Each jaw of a robot gripper is moved by a micro servo through one pair of gears, and you have the small one. Take the servo's output face as zero, measured along its axis.

The output spline has 21 teeth, 4.8 mm over the tips and 4.4 mm at the roots, and stands 4 mm out, with an M2 thread in its middle. The driven gear is a nylon sector of a 26-tooth wheel, module 1, 20° pressure angle, lying from 0.5 to 9.5 mm. Its pivot is 20 mm from the servo's axis. Between 10 and 13 mm there is a nylon wall, in which an 8.00 mm bore in line with the servo is available.

The servo stalls at 0.45 N m and grips at 0.24 N m. Its own bearing is small, so spare it side load. It turns less than half a turn, dry. 40 a year.

A 20 mm centre distance at module 1 means 40 teeth in all, so the pinion has 14 on a 14 mm pitch circle. At stall the tooth force is 0.45 / 0.007 = 64 N. Over the full 9 mm face that bends the teeth with about 26 MPa, which brass takes easily. C360 also hobs and broaches cleanly and runs dry against the sector. The teeth are thinned by 0.1 mm for backlash.

To spare the servo, the pinion is held at both ends. Beyond the teeth a 7.96 mm journal, 3.5 mm long, runs in the wall's bore and takes its share of the side load.

The servo end has the broached 21-tooth spline, 3.5 mm deep, so the pinion stands 0.5 mm clear of the servo's face. A 4.5 mm pilot bore goes 1 mm deeper, to give the broach's chips somewhere to go. A 2.2 mm hole runs right through for a long M2 screw, put in from the journal end.

The part in CadQuery (millimetres):

```python
"""Pinion. Borne at both ends: on the servo's spline, and by its journal in the nylon wall.
Its servo end lies on z = 0, which is 0.5 mm out from the servo's face."""

from math import acos, cos, degrees, pi, radians, sin, tan
import cadquery as cq

LEAD_IN = 0.3
PLAY = 0.04  # the journal is this much under its bore
SPLINE_TEETH = 21
SPLINE_D = 4.8
SPLINE_ROOT = 4.4
SPLINE_L = 4
SPLINE_GAP = 0.5
MODULE = 1
PINION_Z = 14
GEAR_W = 9
BACKLASH = 0.1
PINION_JOURNAL, PINION_L = 8, 12.5


def polar(r, angle):
    return (r * cos(radians(angle)), r * sin(radians(angle)))


def teeth(count):
    """Involute spur teeth of 20 degrees, as a closed wire."""
    pitch = MODULE * count / 2
    base, root, tip = pitch * cos(radians(20)), pitch - 1.25 * MODULE, pitch + MODULE
    roll = lambda r: tan(acos(base / r)) - acos(base / r)
    half = lambda r: degrees((pi * MODULE / 2 - BACKLASH) / (2 * pitch) + roll(pitch) - roll(r))
    radii = [base + (tip - base) * k / 5 for k in range(6)]
    sketch = cq.Workplane("XY")
    for n in range(count):
        angle = 360 * n / count
        foot = polar(root, angle - half(base))
        sketch = sketch.lineTo(*foot) if n else sketch.moveTo(*foot)
        rising = [polar(r, angle - half(r)) for r in radii]
        falling = [polar(r, angle + half(r)) for r in reversed(radii)]
        sketch = (
            sketch.lineTo(*rising[0])
            .spline(rising[1:], includeCurrent=True)
            .threePointArc(polar(tip, angle), falling[0])
            .spline(falling[1:], includeCurrent=True)
            .lineTo(*polar(root, angle + half(base)))
        )
    return sketch.close()


def spline_points():
    return [polar((SPLINE_ROOT if k % 2 else SPLINE_D) / 2, 180 * k / SPLINE_TEETH) for k in range(2 * SPLINE_TEETH)]


def pinion_journal():
    d = PINION_JOURNAL - PLAY
    return (
        cq.Workplane("XY", origin=(0, 0, GEAR_W))
        .circle(d / 2)
        .extrude(PINION_L - GEAR_W)
        .faces(">Z")
        .edges()
        .chamfer(LEAD_IN)
    )


def hole(d, depth):
    return cq.Workplane("XY").circle(d / 2).extrude(depth)


pinion = (
    teeth(PINION_Z)
    .extrude(GEAR_W)
    .union(pinion_journal())
    .cut(cq.Workplane("XY").polyline(spline_points()).close().extrude(SPLINE_L - SPLINE_GAP))
    .cut(hole(SPLINE_ROOT + 0.1, SPLINE_L + SPLINE_GAP))  # pilot and chip room for the broach
    .cut(hole(2.2, PINION_L))
)

result = pinion
```
